- Two of these pins, one from each side, carry a robot's elbow carrier in the fork of its lower arm.
- Datum: the outer face of the fork's ear. The ear has a 70 mm H7 bore, 62 mm long, and eight M8 threads on a 126 mm circle.
- The carrier holds a sealed spherical roller bearing, 50 × 90 × 28 mm, whose near side lies 68 mm in from the datum.
- Load about 30 kN across the pin at rest and up to 60 kN in a hard stop, while the carrier rocks through 136°.
- The pin goes in from outside and must come out the same way; its tip can't be reached.
- 600 a year.

The bearing hangs inboard of the ear, so the pin is a short cantilever. At the root of the 50 mm seat the stress is 60,000 N × 14 mm / 12,270 mm³ = 68 MPa, which 42CrMo4 carries easily.

Shank, collar and seat are turned from the tip in one chucking, so they share an axis, and the seat is ground. The shank is 0.06 mm under 70 mm and slides into the ear. The seat is 0.012 mm over 50 mm and grips the inner ring. A 60 mm collar stops against that ring without touching the seal outside it, and a 3 mm cone at the tip finds the bore.

A 150 × 14 mm flange takes the eight screws, with their heads sunk. Two M8 threads through the flange serve as jacks: screws turned into them push against the ear and draw the pin.

The part in CadQuery (millimetres):

```python
"""Elbow pin."""

import math
import cadquery as cq


def ring(count, pcd, start=0.0, centre=(0, 0)):
    """Points evenly spaced on a bolt circle."""
    turns = [math.radians(start + 360 * k / count) for k in range(count)]
    return [(centre[0] + pcd / 2 * math.cos(t), centre[1] + pcd / 2 * math.sin(t)) for t in turns]


SLIP = 0.06  # taken off a spigot or pin that slides into its bore
TIGHT = 0.012  # added to a shaft that is pressed into a bearing, k5
CLEAR = {8: 9}
SINK = {8: 15}
BEARING_BORE, BEARING_WIDTH = 50, 28  # 22210, sealed
PIN_FLANGE = 14
PIN_D = 70
PIN_BODY = 68
PIN_CONE = (0.8, 3)
FLANGE_D = 150
SCREW = 8
HOLES = ring(8, 126, 22.5)
SUNK = 8
COLLAR = (60, 4)
JACK_HOLES = ring(2, 96)  # two M8 screws draw a pin whose tip can't be reached
EDGE = 0.5


def pin_section():
    """A cone at the tip finds the bearing's bore."""
    tip = 0.5 - PIN_BODY - BEARING_WIDTH
    seat = (BEARING_BORE + TIGHT) / 2
    collar, wide = COLLAR[0] / 2, COLLAR[1]
    shank = (PIN_D - SLIP) / 2
    flange = FLANGE_D / 2
    return [
        (0, tip),
        (seat - PIN_CONE[0], tip),
        (seat, tip + PIN_CONE[1]),
        (seat, -PIN_BODY),
        (collar - EDGE, -PIN_BODY),
        (collar, EDGE - PIN_BODY),
        (collar, wide - PIN_BODY),
        (shank - EDGE, wide - PIN_BODY),
        (shank, wide - PIN_BODY + EDGE),
        (shank, 0),
        (flange - EDGE, 0),
        (flange, EDGE),
        (flange, PIN_FLANGE - EDGE),
        (flange - EDGE, PIN_FLANGE),
        (0, PIN_FLANGE),
    ]


result = (
    cq.Workplane("XZ")
    .polyline(pin_section())
    .close()
    .revolve(360, (0, 0), (0, 1))
    .faces(">Z")
    .workplane(origin=(0, 0, PIN_FLANGE))
    .pushPoints(HOLES)
    .cboreHole(CLEAR[SCREW], SINK[SCREW], SUNK)
    .faces(">Z")
    .workplane(origin=(0, 0, PIN_FLANGE))
    .pushPoints(JACK_HOLES)
    .hole(8)
)
```
